The column is the upright of a benchtop drill press: it carries the head and guides the table. Heights are from its lower end.

A cast flange with a 59.87 mm bore is pressed over the lowest 36.5 mm, and its top is at 39 mm. The table bracket, bored 60 mm, slides and swings on the column between there and a 60 mm collar at 350 mm. The head's 60 mm socket starts at 553 mm. Its inner ledge, open to 52 mm diameter, rests on the column's upper end at 665 mm. Set screws in flange, collar and head press on the outside.

Drilling puts 1,000 N on the spindle, 156 mm from the column's axis. Two people must be able to lift the press: it may weigh 40 kg, and everything but the column is specified at 30 kg. Expect chips, dust and oil. Yearly need: 10,000.

Weight decides this part. A solid 60 mm bar, 665 mm long, would be stiffest but weighs 14.8 kg and would bring the press to about 45 kg. I use a drawn tube of mild steel, 60.3 x 2.3 mm, ground to 59.95 mm. Its wall ends at about 2.1 mm and it weighs 2.0 kg.

The bending moment is 1,000 N x 0.156 m = 156 N m. With a section modulus of 5,390 mm³ the stress is 29 MPa, so plain S235 is ample. Stiffness is the price: over the free 514 mm the tube bends by 156,000 x 514 / (210,000 x 161,600) = 0.0024 rad, or 2.4 mm in a metre.

The tube is sawn, faced and ground centreless. Grinding gives one diameter from end to end, which presses into the flange and leaves 0.05 mm of play in the 60 mm bores. Both ends have a 0.5 mm chamfer to lead those parts on. The outside is only oiled, because paint would spoil the sliding fit.

The model, in build123d:

```python
"""Column."""

from math import dist
from build123d import *

X, Y, Z = Vector(1, 0, 0), Vector(0, 1, 0), Vector(0, 0, 1)
CUT = Mode.SUBTRACT
PLAY = 0.05
LEAD_IN = 0.5
COLUMN_D = 60
COLUMN_L = 665
COLUMN_TUBE = (60.3, 2.3)
COLUMN_BORE = COLUMN_TUBE[0] - 2 * COLUMN_TUBE[1]


def at(origin, way=Z, x_dir=None):
    """A place whose z axis points along way."""
    return Plane(origin, x_dir or (Y if abs(way.X) > 0.999 else X - way * way.X), way).location


def turned(profile, mode=Mode.ADD, r=0):
    """Revolves (radius, z) points about z; the corners off the axis may be rounded."""
    with BuildSketch(Plane.XZ) as half:
        Polygon(*profile, align=None)
        if r:
            fillet(half.vertices().filter_by(lambda corner: corner.X > 0), r)
    revolve(half.sketch, Axis.Z, mode=mode)


def shaft_profile(start, *steps, lead=LEAD_IN, edge=0):
    """The (radius, z) corners of a shaft; each step is a diameter and the z at which it ends. Lead chamfers its ends, edge its shoulders."""
    profile = [(0, start), (steps[0][0] / 2 - lead, start), (steps[0][0] / 2, start + lead)]
    for (d, z), (next_d, _) in zip(steps, steps[1:]):
        a, b, c = d / 2, next_d / 2, min(edge, abs(next_d - d) / 2)
        profile += [(a, z), (max(b - c, a), z), (b, z + c)] if b > a else [(a, z - c), (max(a - c, b), z), (b, z)]
    d, end = steps[-1]
    profile += [(d / 2, end - lead), (d / 2 - lead, end), (0, end)]
    return [p for k, p in enumerate(profile) if dist(p, profile[k - 1]) > 1e-6]


def stepped(start, *steps, **chamfers):
    turned(shaft_profile(start, *steps, **chamfers))


def boss(start, way, d, length, taper=0, mode=Mode.ADD):
    with BuildSketch(Plane(at(start, way))) as disc:
        Circle(d / 2)
    extrude(disc.sketch, length, taper=taper, mode=mode)


def drill(start, way, d, depth):
    boss(start, way, d, depth, mode=CUT)


with BuildPart() as column:
    stepped(0, (COLUMN_D - PLAY, COLUMN_L))
    drill((0, 0, 0), Z, COLUMN_BORE, COLUMN_L)

result = column.part
```
